Vibration must not open the lever that locks a drone's folding arm, so a thumb-operated catch holds the lever's tail down. Its 4 mm pin is the datum, with x toward the tail. The lever is a channel 10.4 mm wide inside, with its roof 4.5 mm above the pin, ending at x 10. A fixed lip has its edge at x 0, its top at z -4 and its underside at z -6.6; 4.5 mm of depth is free under it, down to z -12. A spring, 6.5 mm across, presses down from a pocket in the roof, 1.5 mm deep, at x -10 and is 11 mm long when its foot is at z -5. The catch frees with 20 degrees of swing, and must hold a 60 N pull on the lever. Gloved hands use it outdoors. Yearly need: 480.

One flat rocker can do everything here: spring seat in front, thumb tab behind, hook below. I mill its outline from 7075 bar, 10 mm thick, which leaves 0.2 mm on each side in the channel.

The hook reaches round the lip, and its toe goes 1.6 mm under it with 0.2 mm of play. The pin stands right over the lip's edge. As soon as the toe tips, the pull passes under the pin and has almost no lever to turn the catch open.

The spring pushes the front down, which drives the toe under the lip. At rest the rear shoulder lies against the lever's roof. At 20 degrees a horn in front meets the same roof, so both stops are part of the outline and the spring can't be crushed. The thumb tab runs to x 31, 21 mm past the lever's end, where a glove can press it.

CAD program (build123d, mm):

```python
"""Safety catch. A rocker about its pin: spring seat and stop horn in front, thumb tab behind, and a toe that slides under the keeper's lip.

The pin stands over the lip's edge, so a pull on the lever can't turn the catch open."""

import math
from build123d import *

LEVER_Z = 37
KEEPER_X = 60
KEEPER_LIP = 33.4
CATCH_PIN_D = 4
PIN_PLAY = 0.03
LEVER_ROOF = 7.5
CATCH_AT, CATCH_W, CATCH_BITE, CATCH_PLAY = (KEEPER_X, 3), 10, 1.6, 0.2
SPRING_L = 11
SPRING_POCKET = 1.5
SPRING_SEAT = LEVER_ROOF + SPRING_POCKET - SPRING_L
CATCH_SWING = 20


def outline(*corners):
    """A face through corners (x, y), or (x, y, radius) where a corner is rounded."""
    points, ends = [Vector(c[0], c[1]) for c in corners], []
    for k, corner in enumerate(corners):
        here = points[k]
        back, ahead = (points[k - 1] - here).normalized(), (points[(k + 1) % len(points)] - here).normalized()
        half, radius = math.radians(back.get_angle(ahead)) / 2, corner[2] if len(corner) > 2 else 0
        run = radius / math.tan(half)
        ends.append((here + back * run, radius and here + (back + ahead).normalized() * (radius / math.sin(half) - radius), here + ahead * run))
    with BuildSketch() as face:
        with BuildLine():
            for k, (start, middle, end) in enumerate(ends):
                if (start - ends[k - 1][2]).length > 1e-6:
                    Line(ends[k - 1][2], start)
                if start != end:
                    ThreePointArc(start, middle, end)
        make_face()
    return face.sketch


roof, seat, toe = LEVER_ROOF - CATCH_AT[1], SPRING_SEAT - CATCH_AT[1], KEEPER_LIP - LEVER_Z - CATCH_AT[1] - CATCH_PLAY
swing, front = math.radians(CATCH_SWING), 17.7
tip = (roof - front * math.sin(swing)) / math.cos(swing)
horn = [(-front, -7.5, 2), (-front, tip), (-14.9, tip), (-14.9, seat, 1.6), (-5.1, seat, 1.6), (-5.1, -0.5), (-2, 4, 3)]
tab = [(6, roof), (13, roof, 3), (21, -1, 3), (25, -1, 3), (30, 2, 0.8), (31, 0, 0.8), (26, -3.5, 3), (20, -3.5, 3), (12, 0.5, 2)]
hook = [(4.6, 0.5, 1.6), (3.6, -2.6, 2), (-1.9, -3.9, 1.6), (-1.9, toe, 1.6), (CATCH_BITE, toe), (CATCH_BITE, -8.4), (-1, -11, 1), (-6, -11, 2), (-8, -7.5, 2)]
with BuildPart() as catch:
    with BuildSketch(Plane.XZ):
        add(outline(*horn, *tab, *hook))
        Circle((CATCH_PIN_D + PIN_PLAY) / 2, mode=Mode.SUBTRACT)
    extrude(amount=CATCH_W / 2, both=True)

result = catch.part
```
